This piece turns the pull of a snow blower's gear lever into the sideways slide of a collar. The collar's axis lies across the machine; its groove is 12.6 mm wide, 64 mm across at the bottom and 88 mm at the rim, and it must travel 45 mm one way and 53 mm the other. Two 12 mm saddles, each 18 mm long, hang 96 mm above that axis, 106 and 253 mm behind it, and let the piece turn. Behind the frame's rear wall, at 279 mm, a rod rises rearwards at 66°; its rod end takes an M8 screw and moves up and down by about 53 mm. Gears are only 9 mm apart, so play counts. Make 10,000 a year for cold and damp.

A single bent bar can be finger, shaft and crank at once, with no joints to work loose. It is 12 mm mild steel, to suit the saddles, bent at an 18 mm radius and zinc plated.

The front arm drops 100 mm, so 98 mm of collar travel takes about 59° of turn. The finger reaches 10 mm into the groove. It moves between 4 mm below the collar's centre and 11 mm above it, so it stays in the groove while it swings.

At the rear, the crank stands 54 mm to the side: 98 mm of travel on a 100 mm arm then matches the rod's 53 mm. Its end droops 23°, nearly square to the rod, so the rod end turns on its screw and hardly tilts. That end is tapped M8.

The slanting rod also pushes the shaft lengthwise. Pins in two 3 mm cross holes, one each side of the rear saddle with 0.2 mm of play, stop that.

CAD program (CadQuery, mm):

```python
"""Shift shaft. Its crank ends nearly square to the shift rod, so that the rod end turns, and tilts by no more than about 6 degrees.

x and z are zero on the shaft's own axis in the saddles; the collar's axis lies at y = HEX_Y, 96 mm below it.
"""

from math import cos, radians, sin
import cadquery as cq

DISC_Y = 480
RING_R = 70
RING_GAP = 1.5
SHIFT_D = 12
COLLAR_NECK = 64
SHIFT_ARM = 100
SHIFT_CRANK = (-54, 20)
SHIFT_END = 40
SHIFT_DROOP = 23
SHIFT_REAR = 850
SHIFT_LEG = 75
SHIFT_PIN = (3, 16)
SADDLE_YS = (658, 805)
SADDLE_W = 18
SIDES = (-1, 1)

HEX_Y = DISC_Y + RING_GAP + RING_R
SHIFT_CORNER = cq.Vector(SHIFT_CRANK[0], SHIFT_REAR, SHIFT_CRANK[1])
SHIFT_WAY = cq.Vector(0, cos(radians(SHIFT_DROOP)), -sin(radians(SHIFT_DROOP)))
SHIFT_PATH = [
    cq.Vector(0, HEX_Y + COLLAR_NECK / 2 + 2, -SHIFT_ARM),
    cq.Vector(0, HEX_Y + SHIFT_LEG, -SHIFT_ARM),
    cq.Vector(0, HEX_Y + SHIFT_LEG, 0),
    cq.Vector(0, SHIFT_REAR, 0),
    SHIFT_CORNER,
    SHIFT_CORNER + SHIFT_WAY * SHIFT_END,
]
SHIFT_BEND = 18
SHIFT_TIP = cq.Plane(origin=SHIFT_PATH[-1], xDir=(1, 0, 0), normal=SHIFT_WAY)
SHIFT_HOLES = [(SADDLE_YS[1] + s * ((SADDLE_W + SHIFT_PIN[0]) / 2 + 0.2), 0) for s in SIDES]  # a pin each side of the rear saddle holds the shaft endwise

path = cq.Wire.makePolygon(SHIFT_PATH).fillet(SHIFT_BEND)
shaft = cq.Workplane("ZX", origin=SHIFT_PATH[0].toTuple()).circle(SHIFT_D / 2).sweep(path)

bore = cq.Workplane(SHIFT_TIP).circle(8 / 2).extrude(-18)
pins = cq.Workplane("YZ").pushPoints(SHIFT_HOLES).circle(SHIFT_PIN[0] / 2).extrude(SHIFT_D, both=True)

result = shaft.cut(bore).cut(pins)
```
